- This is the input gear of a robot's shoulder reducer, carried on the end of the motor shaft.
- Datum: the end face of the motor shaft, with distances measured away from the motor.
- Motor side: a bore 22 mm deep with a 20 mm spline of six ribs, each 1.4 mm high.
- Reducer side: three planet gears round the axis, module 2, 57 teeth, profile shift −0.4, at 69 mm centre distance. Their teeth lie from 11 to 27 mm.
- The motor is fitted and removed with the part on it, through a 50 mm shaft seal.
- Torque 24 N m rated, 60 N m peak; up to 5,400 rpm; reverses constantly.
- Runs in oil.
- 2,000 a year.

A 69 mm centre distance with 57-tooth planets leaves 12 teeth of module 2. So few teeth would be undercut without correction, and a shift of +0.4 cures that. It also cancels the planets' −0.4, so the centre distance stays standard.

Gear and shaft are one piece, because a 20.6 mm root leaves no room for a bore. That root is just larger than the 20 mm shaft, so the hob can run out over the neck. The teeth span 10 to 28 mm, 1 mm past the planets at each end. The 29.6 mm tip passes the seal easily.

At 60 N m each mesh carries 60 / 3 / 0.012 = 1.7 kN, and the spline's 17.2 mm core sees 60 MPa. The teeth need a hard surface over a tough core, hence case-hardened 16MnCr5. The spline seat is ground afterwards and bonded into the motor shaft with retaining compound.

The model, in build123d:

```python
"""A2 pinion."""

import math
from dataclasses import dataclass
from build123d import *

Z = Vector(0, 0, 1)


def polar(radius, angle):
    return radius * math.cos(math.radians(angle)), radius * math.sin(math.radians(angle))


def on(plane, points):
    return [plane.from_local_coords(p) for p in points]


def ring(plane, circle, count, start=None):
    """Points on a bolt circle; they straddle the plane's x unless start is given."""
    return on(plane, [polar(circle / 2, (180 / count if start is None else start) + 360 * k / count) for k in range(count)])


@dataclass
class Turned:
    """A turned piece from z = start: (diameter, up to z) outside and inside, with chamfered ends."""
    start: float
    outside: list
    inside: list = ()
    chamfer: float = 0.5

    @property
    def end(self):
        return self.outside[-1][1]


@dataclass
class Teeth:
    module: float
    count: int
    start: float
    end: float
    shift: float = 0

    @property
    def tip(self):
        return self.module * (self.count + 2 + 2 * self.shift)


@dataclass(frozen=True)
class Cycloid:
    """The two stages inside a main reducer."""
    bearing_d: float
    pins: int
    pin_circle: float
    pin_d: float
    throw: float
    module: float
    sun: int
    planet: int
    shift: float
    cam_d: float
    post_d: float
    post_circle: float

    @property
    def crank_radius(self):
        return self.module * (self.sun + self.planet) / 2

    @property
    def ratio(self):
        return 1 + self.pins * self.planet / self.sun


FOREARM_LENGTH = 1200
BEARINGS = {"6902": (15, 28, 7), "6804": (20, 32, 7), "6008": (40, 68, 15), "6816": (80, 100, 10), "22210": (50, 90, 23),
            "NJ202": (15, 35, 11), "NKIA5902": (15, 28, 18)}
CIRCLIPS = {12: (1, 11.5, 1.1, 1.8), 15: (1, 14.3, 1.1, 2.2), 35: (1.5, 33, 1.6, 3.9), 40: (1.75, 37.5, 1.85, 4.4), 50: (2, 47, 2.15, 5.1),
            80: (2.5, 76.5, 2.65, 7.4)}  # DIN 471: thickness, groove, groove's width, ring's width
LIP_SEALS = {15: (26, 7), 25: (40, 7), 40: (62, 7), 50: (72, 8), 58: (80, 8), 60: (90, 8), 80: (100, 10)}  # DIN 3760
RING_FIT = 0.011  # a shaft in the inner ring of a small bearing
BACKLASH = 0.12
FLUTES = 6
FLUTE_R = 2.6
FLUTE_DEPTH = 1.4
A2_GEARS = Cycloid(300, 56, 284, 8, 1.6, 2, 12, 57, 0.4, 44, 64, 176)
A3_GEARS = Cycloid(246, 56, 232, 6, 1.3, 1.5, 12, 54, 0.4, 36, 52, 144)
MAIN_SPLINE = 20
MAIN_SPLINE_L = 22
SMALL_SPLINE = 15
SMALL_SPLINE_L = 22
TUBE_SPLINE = 35
A1_PINION_TEETH = Teeth(2.5, 17, 18, 40)
A1_PINION = Turned(-MAIN_SPLINE_L, [(MAIN_SPLINE, 0), (26, A1_PINION_TEETH.start), (A1_PINION_TEETH.tip, A1_PINION_TEETH.end)])
A2_PINION_TEETH = Teeth(A2_GEARS.module, A2_GEARS.sun, 10, 28, A2_GEARS.shift)
A2_PINION = Turned(-MAIN_SPLINE_L, [(MAIN_SPLINE, A2_PINION_TEETH.start), (A2_PINION_TEETH.tip, A2_PINION_TEETH.end)])
NOSE_FACE = 751
A3_PINION_TEETH = Teeth(A3_GEARS.module, A3_GEARS.sun, 205, 223, A3_GEARS.shift)
A3_SHAFT = Turned(-MAIN_SPLINE_L, [(MAIN_SPLINE, 176), (25, 190), (15, A3_PINION_TEETH.start), (A3_PINION_TEETH.tip, A3_PINION_TEETH.end)])
DRIVE_END = 745
ROOT_START = NOSE_FACE - FOREARM_LENGTH
ROOT_FLOOR = -388
PINION_ROOM, ROLLER_W = BEARINGS["NJ202"][1:]
ROLLER_SEAT = SMALL_SPLINE + RING_FIT
WHEEL_W, WHEEL_AT = 12, {"A4": -345, "A5": -363, "A6": -382}
WHEEL_TEETH = {axis: Teeth(1.5, 105, z, z + WHEEL_W) for axis, z in WHEEL_AT.items()}
PINION_TEETH = {axis: Teeth(1.5, 19, z - 1, z + WHEEL_W + 0.5) for axis, z in WHEEL_AT.items()}


def grooved(d, z):
    """The steps of a shaft up to a circlip that bears on a face at z, from below."""
    return [(d, z - CIRCLIPS[d][2]), (CIRCLIPS[d][1], z)]


TUBE_START, MITRE_BACK, MITRE_FRONT, BIG_MITRE_BACK, REAR_BEARING = -368, 28, 16, 40, -236
HUB_D, SMALL_BEARING_W = 19, BEARINGS["6902"][2]
INNER_SEAL = TUBE_START + SMALL_BEARING_W + LIP_SEALS[15][1] + 1
INNER_FRONT, INNER_D = -MITRE_BACK - BEARINGS["NKIA5902"][2], 22  # the needles lie next to the mitre gear, and the balls take its thrust
PINION_START = DRIVE_END + 0.5 - SMALL_SPLINE_L - FOREARM_LENGTH
PINIONS = {axis: Turned(PINION_START, [*grooved(15, ROOT_START), (15, ROOT_FLOOR - ROLLER_W), (ROLLER_SEAT, ROOT_FLOOR), (HUB_D, t.start), (t.tip, t.end)])
           for axis, t in PINION_TEETH.items()}
BEND_TUBE = Turned(TUBE_START, [*grooved(TUBE_SPLINE, WHEEL_AT["A5"]), (TUBE_SPLINE, WHEEL_TEETH["A5"].end), *grooved(40, REAR_BEARING), (40, -BIG_MITRE_BACK), (TUBE_SPLINE, -MITRE_BACK)],
                   [(28, TUBE_START + SMALL_BEARING_W), (LIP_SEALS[15][0], INNER_SEAL), (24, INNER_FRONT), (BEARINGS["NKIA5902"][1] - RING_FIT, -MITRE_BACK)], 0.3)
INNER_SHAFT = Turned(-386, [*grooved(15, WHEEL_AT["A6"]), (15, INNER_SEAL + 2), (INNER_D, INNER_FRONT - 2), (18, INNER_FRONT), (ROLLER_SEAT, -MITRE_FRONT)])
GEAR_FLOOR, GEAR_TOP, COVER_FACE = 72, 88, 92
CROSS_SHAFT = Turned(MITRE_FRONT, [(ROLLER_SEAT, MITRE_BACK + ROLLER_W), (18, GEAR_FLOOR - ROLLER_W), (ROLLER_SEAT, GEAR_TOP),
                                   (CIRCLIPS[15][1], GEAR_TOP + CIRCLIPS[15][2]), (ROLLER_SEAT, COVER_FACE)])


def outline(points, at=Plane.XY):
    """A face through points (x, y), or (x, y, radius) at a rounded corner."""
    face = Face(Wire.make_polygon([p[:2] for p in points]))
    for x, y, radius in (p for p in points if len(p) > 2):
        face = face.fillet_2d(radius, [face.vertices().sort_by_distance((x, y, 0))[0]])
    return at * (face if face.normal_at().Z > 0 else -face)


def flank(start, steps, chamfer):
    """Points (radius, z) along stepped diameters, chamfered at both ends."""
    points, z = [], start
    for d, to in steps:
        points, z = [*points, (d / 2, z), (d / 2, to)], to
    (r0, z0), (r1, z1) = points[0], points[-1]
    return [(r0 - chamfer, z0), (r0, z0 + abs(chamfer)), *points[1:-1], (r1, z1 - abs(chamfer)), (r1 - chamfer, z1)]


def half_section(sizes):
    inside = flank(sizes.start, sizes.inside, -sizes.chamfer) if sizes.inside else [(0, sizes.start), (0, sizes.end)]
    return outline(flank(sizes.start, sizes.outside, sizes.chamfer) + inside[::-1], Plane.XZ)


def tooth_angle(module, count, shift, radius):
    """Half the angle that an involute tooth of 20 degrees takes up at that radius."""
    pitch, pressure = module * count / 2, math.radians(20)
    involute = lambda r: math.tan(a := math.acos(min(1, pitch * math.cos(pressure) / r))) - a
    thick = module * (math.pi / 2 + 2 * shift * math.tan(pressure)) - BACKLASH
    return math.degrees(thick / (2 * pitch) + involute(pitch) - involute(radius))


def toothed(teeth):
    """The outline of a spur gear at its first face, with a tooth on +x."""
    tip = teeth.tip / 2 + 0.05
    root = teeth.tip / 2 - 2.25 * teeth.module
    foot = max(root + 0.1, teeth.module * teeth.count / 2 * math.cos(math.radians(20)))
    step, edges = 360 / teeth.count, []
    side = [(r, tooth_angle(teeth.module, teeth.count, teeth.shift, r)) for r in (root, foot, 0.55 * foot + 0.45 * tip, tip)]
    for k in range(teeth.count):
        up, down = ([polar(r, k * step + way * a) for r, a in side] for way in (-1, 1))
        edges += [Edge.make_line(*up[:2]), Edge.make_three_point_arc(*up[1:]), Edge.make_line(up[3], down[3]), Edge.make_three_point_arc(*down[:0:-1]),
                  Edge.make_line(down[1], down[0]), Edge.make_line(down[0], polar(root, (k + 1) * step - side[0][1]))]
    return Plane.XY.offset(teeth.start) * Face(Wire(edges))


def tooth_gaps(teeth):
    """What the hob takes from a blank."""
    rim = Wire.make_circle(teeth.tip / 2 + 1, Plane.XY.offset(teeth.start))
    return Solid.extrude(Face(rim, [toothed(teeth).outer_wire()]), Z * (teeth.end - teeth.start))


def flute_circle(d):
    return d + 2 * (FLUTE_R - FLUTE_DEPTH)


def flutes(d, start, end, play=0):
    return [Solid.make_cylinder(FLUTE_R - play / 2, end - start, Plane(p)) for p in ring(Plane.XY.offset(start), flute_circle(d), FLUTES)]


def splines(sizes):
    """Diameter, from and to of the fluted ends of a shaft; each runs out into the air at its from."""
    main = [(MAIN_SPLINE, -MAIN_SPLINE_L, 0)]
    table = [(A1_PINION, main), (A2_PINION, main), (A3_SHAFT, main),
             *[(pinion, [(SMALL_SPLINE, PINION_START, PINION_START + SMALL_SPLINE_L)]) for pinion in PINIONS.values()],
             (BEND_TUBE, [(TUBE_SPLINE, TUBE_START, WHEEL_TEETH["A5"].end), (TUBE_SPLINE, -MITRE_BACK, -BIG_MITRE_BACK)]),
             (INNER_SHAFT, [(SMALL_SPLINE, INNER_SHAFT.start, TUBE_START), (SMALL_SPLINE, -MITRE_FRONT, -MITRE_BACK)]),
             (CROSS_SHAFT, [(SMALL_SPLINE, MITRE_FRONT, MITRE_BACK), (SMALL_SPLINE, COVER_FACE, GEAR_FLOOR)])]
    return next(ends for shaft, ends in table if shaft is sizes)


sizes = A2_PINION
teeth = A2_PINION_TEETH

with BuildPart() as shaft:
    revolve(half_section(sizes), Axis.Z)
    for d, *span in splines(sizes):
        add(flutes(d, *sorted(span)), mode=Mode.SUBTRACT)
    if teeth:
        add(tooth_gaps(teeth), mode=Mode.SUBTRACT)

result = shaft.part
```
